- Shuts the mirror chamber of a laser welding head off from the touch display in front of it.
- It must stop stray laser light and the red pilot beam, and keep dust off the mirrors.
- Datum: the centre of the recess that it lies in, 96 × 98 mm with 4.5 mm corners.
- Behind it: a 1 mm gasket of solid FKM rubber, to be squeezed by 0.15 mm. It covers the recess's floor round the chamber's opening, which reaches from −42 to 45 across and from −25 to 31 in height; a slant from (2, 31) to (−42, −13) cuts off its upper left corner.
- In front of it: the screen's frame leaves 3.3 mm from the gasket, and nothing may stand proud of that.
- M3 threads in the head at (−42, 23), (42, 39), (−42, −33) and (42, −33).
- The display's 4 mm lead passes at (−38, 39), into its own bore in the head, outside the chamber.
- Must come off for cleaning the optics.
- Annual quantity: 120.

With 3.3 mm of room, this can only be a flat plate with sunk screws. I take 3 mm sheet: the countersink for an M3 screw is 1.7 mm deep, which leaves 1.3 mm of metal under it.

The plate is too weak to press solid rubber between only four screws. A squeeze of 15% takes about 0.75 MPa, which is 18 N/mm on the 24 mm strip below the opening. Over the 84 mm between its screws that strip would bow 0.6 mm even with its ends held fast, against a squeeze of 0.15 mm, so a gasket of solid FKM would lie loose in the middle and could let dust past. I therefore ask the gasket's designer for soft closed-cell sponge rubber instead, also 1 mm thick, that yields 0.15 mm at 0.02 MPa or less. It must not be silicone, whose vapour can leave a film on the mirrors. With that sponge the strip bows 0.08 mm even if its ends are free to tilt, which leaves 0.07 mm of squeeze in the middle. Such sponge pulls on each screw with less than 30 N, so the screws go in with removable thread locker, and only a third of a turn past the first touch. The gasket's thickness and squeeze stay the same, so the lid's shape and place suit the sponge.

The material is 5052 aluminium, which stops the light and spreads its heat. Black anodising cuts the glints of the pilot beam. The blank is laser-cut and then countersunk in a jig.

It measures 95.4 × 97.4 mm, so it drops into the recess with 0.3 mm all round and needs no other guide. A 6 mm hole passes the display's 4 mm lead with 1 mm all round. The four screws let the lid off again.

The model, in FreeCAD:

```python
"""Chamber lid. It shuts the beam's room off from the display, and takes up what the mirrors let through.

Seen from the display, x runs to the right, y back and z up, from the middle of the head's top edge at the screen's front face.
The recess's centre is at x = 0, z = -53; the lid's countersunk face is at y = 16.15.
"""

import FreeCAD as App
import Part
from FreeCAD import Vector

CLEARANCE = {3: 3.4, 4: 4.5, 5: 5.5, 6: 6.6, 8: 9, 10: 11, 12: 13.5}
SUNK_HEAD = 2.24  # ISO 10642: head over thread
LEAD = 2  # outside of one phase lead
SLEEVE = 3 * LEAD
HEAD_W = 100
HEAD_H = 106
COVER_WALL = 4
RECESS, RECESS_Y = (HEAD_W - 4, HEAD_H - 2 * COVER_WALL), 20  # takes the chamber's lid and the cover's spigot
LID_T, LID_GASKET, LID_SQUEEZE, LID_SCREWS = 3, 1, 0.15, ((-42, -30), (42, -14), (-42, -86), (42, -86))  # the squeeze is for soft sponge; solid rubber would bow the lid
DISPLAY_LEAD = (-38, -14)
BACK = Vector(0, 1, 0)


def clearance(shape, places, size, wall, countersunk=False):
    for place in places:
        shape = shape.cut(Part.makeCylinder(CLEARANCE[size] / 2, wall + 1, place - BACK * 0.5, BACK))
        if countersunk:
            r = SUNK_HEAD * size / 2 + 0.2
            shape = shape.cut(Part.makeCone(r, 0, r, place - BACK * 0.2, BACK))
    return shape


LID_Y = RECESS_Y - LID_GASKET + LID_SQUEEZE - LID_T


def lid_places(y):
    return [Vector(x, y, z) for x, z in LID_SCREWS]


def chamber_sheet(y, thickness):
    """The sheet whose outline lid and gasket share, with the hole of the display's lead."""
    width, height = RECESS[0] - 0.6, RECESS[1] - 0.6
    sheet = Part.makeBox(width, thickness, height, Vector(-width / 2, y, -HEAD_H / 2 - height / 2))
    corners = [e for e in sheet.Edges if abs(e.BoundBox.YLength - thickness) < 0.01]
    sheet = sheet.makeFillet(4.5, corners)
    x, z = DISPLAY_LEAD
    return sheet.cut(Part.makeCylinder(SLEEVE / 2, thickness + 2, Vector(x, y - 1, z), BACK))


blank = chamber_sheet(LID_Y, LID_T)
lid = clearance(blank, lid_places(LID_Y), 3, LID_T, countersunk=True)

result = lid
Part.show(result)
```
